Between the shoulder and elbow of a robot arm, this part spans 559 mm from one end ring's shoulder to the other's. Both rings are 146 mm across outside, and the part should run flush with them. From each shoulder a plug of 141.3 mm diameter reaches 30 mm inward. Two 4 mm pins enter each plug radially, 15 mm from the shoulder, on the level axis about which the arm bends when it lifts. The peak bending moment is 1050 N m, and sag under load should be small. A bundle of supply wires runs through the middle. The arm is washed down and gets knocked. 600 a year.

With the outside set at 146 mm, the wall is what I can choose. An extruded 6063-T6 tube with a 3 mm wall weighs about 2.0 kg and leaves a 140 mm bore for the wires.

The tube is bonded on its plugs. An extruded bore isn't round enough for an even 0.1 mm glue line, so each end is bored to 141.5 mm for 31 mm, just deeper than the plug, and then tapers back to the bore over 3 mm, without a sharp step. The wall there is 2.25 mm, the weakest section: 1050 N m / 35,960 mm³ = 29 MPa, low for this alloy. A 0.8 mm chamfer at each mouth keeps the plug from scraping the glue off.

The pin holes are 4.1 mm, so that the pins pass the tube freely and grip in the ring. They lie where lifting puts no bending stress. The surface stays bare, as 6063 stands up well to water.

CAD program (FreeCAD, mm):

```python
"""Upper arm tube."""

import FreeCAD as App
import Part
from FreeCAD import Vector

UPPER_ARM = 900
PIN_PLAY = 0.1  # of a clocking pin in the piece that slips over it
SEAT_LEAD_IN = 0.8
SHOULDER_REACH = 126  # along the branch, to the next joint's housing
ELBOW_REACH = 98
UPPER_TUBE = 146
TUBE_WALL = 3
PLUG = 30  # of an end ring in its tube
SEAT_WALL = 2.25
TUBE_PIN = (4, 8)  # two at each plug, on the tube's neutral axis; they clock the ring and back the glue up
SHOULDER_END_LENGTH = 98
ELBOW_END_LENGTH = 19
UPPER_TUBE_LENGTH = UPPER_ARM - SHOULDER_REACH - SHOULDER_END_LENGTH - ELBOW_REACH - ELBOW_END_LENGTH


def angles(count, start=0):
    return [start + k * 360 / count for k in range(count)]


def outward(r, angle, z):
    """A place on a round face, its z pointing out."""
    turn = App.Placement(Vector(0, 0, 0), App.Rotation(Vector(0, 0, 1), angle))
    return turn * App.Placement(Vector(r, 0, z), App.Rotation(Vector(0, 1, 0), 90))


def tube_pins(d, *heights):
    return [outward(d / 2, a, z) for z in heights for a in angles(2)]


def section(*corners):
    """Half section of a round piece. A corner is (diameter, z) or (diameter, z, chamfer)."""
    points = []
    spots = [Vector(c[0] / 2, 0, c[1]) for c in corners]
    for k, (corner, spot) in enumerate(zip(corners, spots)):
        sides = (spots[k - 1], spots[(k + 1) % len(spots)])
        points += [spot + (p - spot).normalize() * corner[2] for p in sides] if len(corner) > 2 else [spot]
    return Part.Face(Part.makePolygon(points + [points[0]]))


d = UPPER_TUBE
length = UPPER_TUBE_LENGTH

bore, seat, deep = d - 2 * TUBE_WALL, d - 2 * SEAT_WALL, PLUG + 1
half = section((seat, 0, SEAT_LEAD_IN), (d, 0), (d, length), (seat, length, SEAT_LEAD_IN), (seat, length - deep), (bore, length - deep - TUBE_WALL), (bore, deep + TUBE_WALL), (seat, deep))
tube = half.revolve(Vector(0, 0, 0), Vector(0, 0, 1), 360)

holes = []
for place in tube_pins(d, PLUG / 2, length - PLUG / 2):
    # starts 1 mm outside the tube
    hole = Part.makeCylinder((TUBE_PIN[0] + PIN_PLAY) / 2, TUBE_PIN[1] + 1, Vector(0, 0, -TUBE_PIN[1]))
    hole.Placement = place * hole.Placement
    holes.append(hole)

result = tube.cut(holes)
Part.show(result)
```
